Before implantation, a small turntable in a vacuum chamber turns each silicon wafer so that a sensor can find its flat. We need the piece between the motor shaft and the wafer. Heights are from the chamber's underside.

- The wafer, 150 mm across and 27 g, lies centred at 185 mm, held only by its weight.
- The shaft is 12 mm in diameter and ends at 70 mm. Its top 20 mm have a flat, 5 mm from the axis.
- The chamber's floor is at 30 mm.
- A robot's fork sets the wafer down, passing from above the wafer plane to 8 mm below it. Its slot is 30 mm wide and ends 20 mm behind the wafer's centre.
- It turns at 360°/s, with at most 1 N m.
- High vacuum, room temperature. No metal may touch the wafer, and no air may stay trapped.
- 12 a year.

The wafer may not touch metal, so the whole chuck is PEEK, which also suits vacuum. It is round and only 12 are needed a year, so it is turned from bar.

The fork decides the upper diameter. At 26 mm the column leaves 2 mm on each side of the 30 mm slot. The top has a recess 18 mm wide and 1 mm deep, so the wafer lies on a ring 4 mm wide and cannot rock on a high spot in the middle.

Below, a bore of 12.02 mm slides over the shaft for 25 mm and stops on its end, which sets the wafer's height. An M4 screw bears on the shaft's flat, so the chuck cannot slip round. The foot is 28 mm across there and gives the screw 8 mm of thread. Air trapped between the bore and the shaft's flat would leak slowly into the vacuum, so a 2 mm hole near the bore's end lets it out. It lies at 68 mm, 11 mm straight above the screw and through that wall only, so that it opens into the 1 mm gap over the flat. Square to the screw, the round of the shaft would cover it to within 0.01 mm.

CAD program (build123d, mm):

```python
"""Orienter chuck."""

from functools import cache
from math import hypot
from build123d import *

WAFER_Z = 1345
TRANSFER_Z = (1160, 1390)
CHUCK_SCREW_Z = 57
CUT = Mode.SUBTRACT
RIGHT = (1, 0, 0)
BACK = (0, 1, 0)
UP = (0, 0, 1)
ALONG = {"x": RIGHT, "y": BACK, "z": UP}
CENTRE = [(0, 0)]


def across(axis, level):
    return {"x": Plane.YZ.offset(level), "y": Plane.XZ.offset(-level), "z": Plane.XY.offset(level)}[axis]


def outline(points):
    """A sketch through corners (u, v) or (u, v, radius)."""
    with BuildSketch() as sketch:
        Polygon(*[p[:2] for p in points], align=None)
        for radius in sorted({p[2] for p in points if len(p) > 2 and p[2]}):
            fillet([v for v in sketch.vertices() if any(p[2:] == (radius,) and hypot(v.X - p[0], v.Y - p[1]) < 1e-4 for p in points)], radius)
    return sketch.sketch


def boss(diameter, start, end, at=CENTRE, axis="z", mode=Mode.ADD, bore=0):
    with BuildSketch() as sketch:
        with Locations(*at):
            Circle(diameter / 2)
            if bore:
                Circle(bore / 2, mode=CUT)
    extrude(across(axis, start) * sketch.sketch, end - start, dir=ALONG[axis], mode=mode)


def holes(diameter, start, end, at=CENTRE, axis="z"):
    boss(diameter, start, end, at, axis, CUT)


def turned(points, mode=Mode.ADD):
    """Revolves a section of (radius, z) about z."""
    revolve(Plane.XZ * outline(points), Axis.Z, mode=mode)


@cache
def make_orienter_chuck():
    top, bore = WAFER_Z - TRANSFER_Z[0], 6.01
    with BuildPart() as p:
        turned([(bore, 45), (14, 45), (14, 72), (13, 76), (13, top), (9, top), (9, top - 1), (0, top - 1), (0, 70), (bore, 70)])
        holes(2, 0, 14, [(0, 68)], "y")  # vents the bore, over the shaft's flat
        holes(4, 0, 14, [(0, CHUCK_SCREW_Z)], "y")
    return p.part


result = make_orienter_chuck()
```
